This plate closes the front of a sealed camera pod. It carries the window, a lamp and the window's wiper drive. Datum: the centre of the pod's end face, seen from outside, x right, y up.

- Pod: 78 × 91 mm, corner radius 8, wall 3 mm, with M3 threads in lugs at ±31.5, ±38. The rim gasket is 2.7 mm wide and 1 mm thick, and wants a fifth of squeeze.
- Window: 42 × 50 × 2 mm glass, corner radius 16, centred at -4, -5. Its outer face must be flush for the wiper. The camera's 24 mm view is centred at 0, -5.
- Lamp: 14 mm, at -16, 32.
- Wiper servo behind the plate: 4 mm shaft at 14, 34, with a 1.5 mm O-ring; M2 screws 19 mm left and 8 mm right of the shaft.
- Rain, IP54, -20 to 50 °C.
- 120 a year.

Everything here is a seat or a seal, so I take 5 mm aluminium 6061, laser-cut the outline and mill the seats. It is tumbled before coating.

On the back, a rebate 3 mm wide and 0.8 mm deep holds the gasket. The plate seats on the pod's lugs, so the screws can't squeeze the gasket by more than its fifth.

The window's pocket is 2 mm deep, which brings the glass flush, and 1 mm larger all round for adhesive. The 36 × 44 mm opening leaves a 3 mm ledge under the glass and clears the camera's view by 2 mm at its nearest side.

The O-ring sits in a gland 6.4 mm across and 2 mm deep: (6.4 - 4)/2 = 1.2 mm for a 1.5 mm cord, a fifth of squeeze. The servo's face closes it. The servo's M2 holes stop 0.8 mm short of the front, so they open no path for water. Four countersunk M3 screws hold the plate. Their holes do go right through, 7.5 mm in from the edges and so inside the gasket, and under a dry head rain would creep in and across the lug into the pod. So each head is bedded in neutral-cure silicone when the plate is fitted, and afresh each time it has been off.

CAD program (FreeCAD, mm):

```python
"""Zoom plate."""

import FreeCAD as App
import Part
from FreeCAD import Vector

POD_W = 78
POD_H = 91
POD_R = 8
POD_PLATE_T = 5
POD_SCREW_IN = 7.5
REBATE = (3, 0.8)
ZOOM_WINDOW, ZOOM_LAMP = (35, -5, 42, 50), (23, 32, 14)
WIPER_AT = (53, 34)
WIPER_SHAFT_D = 4
WIPER_GLAND = (6.4, 2)
SERVO_EARS = (-19, 8)
SERVO_THREAD = (3.6, 4.2)
PITCH = {2: 0.4, 2.5: 0.45, 3: 0.5, 4: 0.7, 5: 0.8, 6: 1.0}
CLEAR = {2: 2.4, 2.5: 2.9, 3: 3.4, 4: 4.5, 5: 5.5, 6: 6.6}
UP, DOWN = Vector(0, 0, 1), Vector(0, 0, -1)


def corners(x, y, z=0.0, at=(0, 0)):
    return [(at[0] + i * x, at[1] + j * y, z) for i, j in ((-1, -1), (1, -1), (1, 1), (-1, 1))]


def prism(x, y, start, end, radius, at=(0, 0)):
    """A block of half sizes x and y, from start to end in height, with its upright edges rounded."""
    block = Part.makeBox(2 * x, 2 * y, end - start, Vector(at[0] - x, at[1] - y, start))
    upright = [e for e in block.Edges if abs(e.Vertexes[0].Z - e.Vertexes[-1].Z) > 1e-6]
    return block.makeFillet(radius, upright)


def holes(points, way, d, depth):
    return [Part.makeCylinder(d / 2, depth, Vector(*p), way) for p in points]


def cones(points, way, d0, d1, length):
    return [Part.makeCone(d0 / 2, d1 / 2, length, Vector(*p), way) for p in points]


def countersunk(points, way, d, depth):
    """Clearance holes for ISO 10642 screws."""
    return holes(points, way, CLEAR[d], depth) + cones(points, way, 2.24 * d, d, 0.62 * d)


POD_SCREWS = [p[:2] for p in corners(POD_W / 2 - POD_SCREW_IN, POD_H / 2 - POD_SCREW_IN, at=(POD_W / 2, 0))]


def pod_prism(start, end, inset=0.0):
    return prism(POD_W / 2 - inset, POD_H / 2 - inset, start, end, POD_R - inset)


def pod_plate():
    """An end plate, lying with its outer face up; x from the plate's middle. It seats on the lugs, with the gasket in a rebate."""
    plate = pod_prism(REBATE[1], POD_PLATE_T)
    plate = plate.fuse(pod_prism(0, REBATE[1], REBATE[0])).removeSplitter()
    return plate.cut(countersunk(PLATE_HOLES, DOWN, 3, POD_PLATE_T))  # inside the gasket, so the heads are bedded in silicone


PLATE_HOLES = [(x - POD_W / 2, z, POD_PLATE_T) for x, z in POD_SCREWS]
GLASS_T, GLASS_LAP = 2, 3
ZOOM_AT, ZOOM_LAMP_AT, WIPER_PIVOT = ((x - POD_W / 2, z, POD_PLATE_T) for x, z, *_ in (ZOOM_WINDOW, ZOOM_LAMP, WIPER_AT))
SERVO_SCREWS = [(WIPER_PIVOT[0] + x, WIPER_PIVOT[1], 0) for x in SERVO_EARS]


def zoom_prism(grow, start, radius):
    return prism(ZOOM_WINDOW[2] / 2 + grow, ZOOM_WINDOW[3] / 2 + grow, start, POD_PLATE_T, radius, at=ZOOM_AT[:2])


plate = pod_plate()
plate = plate.cut(zoom_prism(1, POD_PLATE_T - GLASS_T, 17))
plate = plate.cut(zoom_prism(-GLASS_LAP, 0, 16 - GLASS_LAP))
plate = plate.cut(holes([ZOOM_LAMP_AT], DOWN, ZOOM_LAMP[2] + 0.5, POD_PLATE_T))
plate = plate.cut(holes([WIPER_PIVOT], DOWN, WIPER_SHAFT_D + 0.2, POD_PLATE_T))
plate = plate.cut(holes([(*WIPER_PIVOT[:2], 0)], UP, *WIPER_GLAND))  # the servo's face closes it
for d, depth in zip((2, 2 - PITCH[2]), SERVO_THREAD):
    plate = plate.cut(holes(SERVO_SCREWS, UP, d, depth))

result = plate.removeSplitter()
Part.show(result)
```
